Needed: the axle of the rocking lever that governs a clockwork toy's speed, 50,000 a year. Positions run along the axle from the motor's mid-plane, plus to the left.

- It turns in 1.3 mm holes in two 0.5 mm steel plates, whose inner faces lie at -5.6 and +5.6.
- The lever is 1.5 mm thick with a 1.65 mm hole. It has to sit from -0.6 to +0.9, square and without slip, and is fitted from the right.
- Motion: up to 12 degrees each way, some 47 times a second. The lever's pins are struck with about 0.4 N.
- Assembly: the right plate lies on a nest with holes that hold the axles upright. The left plate is then lowered by hand, and this axle should be the last to find its hole. The one before it ends at +7.9.
- Oiled once.

The lever must be fixed at an exact place on a thin axle, by hand. So the axle carries its own stop: a 2.6 mm bead from +0.9 to +1.5. The lever is pushed on from the right until it meets the bead.

The body is 1.6 mm wire, which slides through the 1.65 mm hole. Only under the lever is there a straight knurl, 1.74 mm over its crests, so the press fit bites over the lever's full thickness and nowhere else.

The ends are reduced to 1.2 mm pivots. Their shoulders at 5.45 mm leave 0.3 mm of end float between the plates. The right pivot runs on to -8 mm to stand in the nest. The left stops at +7.3 mm, 0.6 mm short of the one before it, and both are pointed.

Headed C10C wire gives bead and steps without cutting; the knurl is rolled, and the piece is tumbled and oiled.

The part in FreeCAD (millimetres):

```python
"""Spindle. The pallet is pressed on its knurl, up to the bead."""

import FreeCAD as App
import Part
from FreeCAD import Vector

MOTOR_X, END_FLOAT = 5.6, 0.15  # inner faces of the side plates
SHAFT_D = 1.6
PIVOT_D = 1.2
NEST_END, PIVOT_ENDS, POINT_D, POINT_L = -8, {"arbor": 9.4, "second": 8.9, "escape": 7.9, "pallet": 7.3}, 0.4, 0.7
KNURL_RISE = 0.14
PALLET_T = 1.5
PALLET_X = -0.6
PALLET_STOP_D = 2.6
PALLET_STOP_L = 0.6

SHOULDER_X = MOTOR_X - END_FLOAT  # shafts end against the plates here

CREST_D = SHAFT_D + KNURL_RISE
SPINDLE_SEAT = (PALLET_X, PALLET_X + PALLET_T)

# half section as (diameter, z), from the pallet end down
steps = [
    (0, PIVOT_ENDS["pallet"]),
    (POINT_D, PIVOT_ENDS["pallet"]),
    (PIVOT_D, PIVOT_ENDS["pallet"] - POINT_L),
    (PIVOT_D, SHOULDER_X),
    (SHAFT_D, SHOULDER_X),
    (SHAFT_D, SPINDLE_SEAT[1] + PALLET_STOP_L),
    (PALLET_STOP_D, SPINDLE_SEAT[1] + PALLET_STOP_L),
    (PALLET_STOP_D, SPINDLE_SEAT[1]),
    (CREST_D, SPINDLE_SEAT[1]),
    (CREST_D, SPINDLE_SEAT[0]),
    (SHAFT_D, SPINDLE_SEAT[0]),
    (SHAFT_D, -SHOULDER_X),
    (PIVOT_D, -SHOULDER_X),
    (PIVOT_D, NEST_END + POINT_L),
    (POINT_D, NEST_END),
    (0, NEST_END),
]
points = [Vector(d / 2, 0, z) for d, z in steps]
half = Part.Face(Part.makePolygon(points + points[:1]))
spindle = half.revolve(Vector(0, 0, 0), Vector(0, 0, 1), 360)

result = spindle
Part.show(result)
```
